Machine builders bolt our electric cylinder to their frames by its front end. This part is the mounting plate, 3,000 a year.

- Mounting to NFPA MF1 for a 1.5 in bore: outline 85.9 x 50.8 mm, four 7.9 mm holes at 69.9 x 36.3 mm, centred on the cylinder's axis.
- The plate lies on a flat head, 50.8 mm square. A round nose, 35 mm in diameter and 9 mm long, stands out of it on the axis and must not pass the plate's front face.
- Four 1/4-20 x 1-1/2 in cap screws (heads 9.5 mm wide, 6.35 mm high) on a 35 mm square hold plate and head to the body. They need to reach at least 33 mm behind the plate, and nothing may stand out in front.
- Thrust is 2,670 N either way along the axis.
- Factory air, 0 to 60 °C.

Thrust that pulls the cylinder off its mount bends the plate between the mounting holes and the cap screws. Half of it, 1,335 N, acts on a 17.5 mm lever: 23 N m. The weakest section is across the centre bore, where 15.7 mm of width remains. At 9.5 mm thick that gives about 100 MPa, even without help from the head behind. 6061-T6 yields well above twice that.

The thickness also hides the 9 mm nose by 0.5 mm. The bore is 35.1 mm, so the nose locates the plate. Counterbores of 10.4 mm, 6.5 mm deep, sink the screw heads just below the face and leave 3 mm under them. The screws then reach 35 mm behind the plate.

The plate is milled from 2 in flat bar, which already has the standard's 50.8 mm height. Bore and mounting holes are chamfered 0.5 mm, and the plate is black anodised.

The model, in CadQuery:

```python
"""Front flange."""

import cadquery as cq

EDGE = 0.5
TIE_SQUARE = 35
TIE_HOLE = 6.8
FLANGE_W, FLANGE_H, FLANGE_T = 85.9, 50.8, 9.5  # NFPA MF1, 1.5 in bore
FLANGE_HOLES, FLANGE_HOLE = (69.9, 36.3), 7.9  # NFPA MF1
FLANGE_BORE = 35.1
FLANGE_SEAT_D = 10.4
FLANGE_SEAT = 6.5
TIES = [(x * TIE_SQUARE / 2, y * TIE_SQUARE / 2) for y in (1, -1) for x in (-1, 1)]  # the upper two first

flange = (
    cq.Workplane("XY")
    .box(FLANGE_W, FLANGE_H, FLANGE_T, centered=(True, True, False))
    .faces(">Z")
    .workplane(origin=(0, 0, 0))
    .rarray(*FLANGE_HOLES, 2, 2)
    .hole(FLANGE_HOLE)
    .faces(">Z")
    .workplane(origin=(0, 0, 0))
    .hole(FLANGE_BORE)
    .edges("%CIRCLE")
    .chamfer(EDGE)
    .faces(">Z")
    .workplane(origin=(0, 0, 0))
    .pushPoints(TIES)
    .cboreHole(TIE_HOLE, FLANGE_SEAT_D, FLANGE_SEAT)
)

result = flange
```
